On an outdoor robot, a connector block in the control tower's wall looks through a window into an equipment box. Rain must not enter through the gap between the two walls.

Requirements, measured from the centre of the connector block:

- The walls are upright, flat and parallel, 4 mm apart.
- The window in the box's wall is 36 wide and 54 high.
- Four M3 button heads, 5.7 mm across, stand in the gap on a pattern 30 wide and 64 high.
- Two M4 heads, 7.6 mm across, stand 26.5 mm to either side and 49.5 mm above the centre.
- The box is lowered straight down past the tower, and lifts off again for service. The seal must stay in place meanwhile.
- The joint must support an IP54 rating.
- One per robot, 150 a year.

The walls don't clamp each other, so the seal has to press by its own spring. Closed-cell foam 6 mm thick, squeezed into the 4 mm gap, is compressed by a third. An adhesive back holds it on the tower, but that alone isn't enough while the box slides past: the free foam stands 2 mm into the box's path, so the box's lower edge and the edges of its window catch on it and can peel or tear it. So a slip sheet of 0.5 mm polyester, 70 × 200 mm, with rounded corners, is supplied with each seal. It is used with the box's cover off, and wetted with soapy water so that it slides on the foam. While the box is lowered, the sheet hangs over the whole frame, and its upper end is held back against the tower: it then slopes over the foam's upper edge and leads the box past. Afterwards it is drawn out upwards. Before the box is lifted, it is wetted and pushed in again from above, along the box's wall and gripped close to the wall's top so that it doesn't buckle, until it reaches 5 mm below the foam. The wall ends 82 mm above the centre, which leaves 200 − 5 − 45 − 82 = 68 mm of sheet to hold. The sheet is a loose tool and doesn't stay on the robot, so the program draws the seal alone.

It is a closed frame, laser cut from sheet. The opening is 40 × 72 mm, which puts the four M3 heads inside the frame instead of under the foam: they clear it by about 2 mm at the sides and 1 mm at top and bottom.

Outside it measures 58 × 90 mm, so the foam is 9 mm wide all round and presses on solid wall, starting 2 mm outside the box's window at the sides. The upper edge lies 45 mm above the centre, just under the M4 heads, which begin at 45.7. The outer corners have an 8 mm radius.

CAD program (CadQuery, mm):

```python
"""Interface gasket. Closes the gap between tower and box round the sockets.

Drawn lying flat about the connector block's centre: y points up on the robot, and the face at z = 0 sticks to the tower.
A loose slip sheet, 70 x 200 x 0.5, covers the foam while the box is lowered or lifted; it is supplied with the seal and not drawn.
"""

import cadquery as cq

INTERFACE_FOAM = 6
INTERFACE_HOLES = (30, 64)


def block(width, length, low, high, radius):
    """Upright blocks from low to high."""
    return (
        cq.Workplane("XY", origin=(0, 0, low))
        .rect(width, length)
        .extrude(high - low)
        .edges("|Z")
        .fillet(radius)
    )


gasket = block(INTERFACE_HOLES[0] + 28, INTERFACE_HOLES[1] + 26, 0, INTERFACE_FOAM, radius=8).cut(
    block(INTERFACE_HOLES[0] + 10, INTERFACE_HOLES[1] + 8, 0, INTERFACE_FOAM, radius=3)
)

result = gasket
```
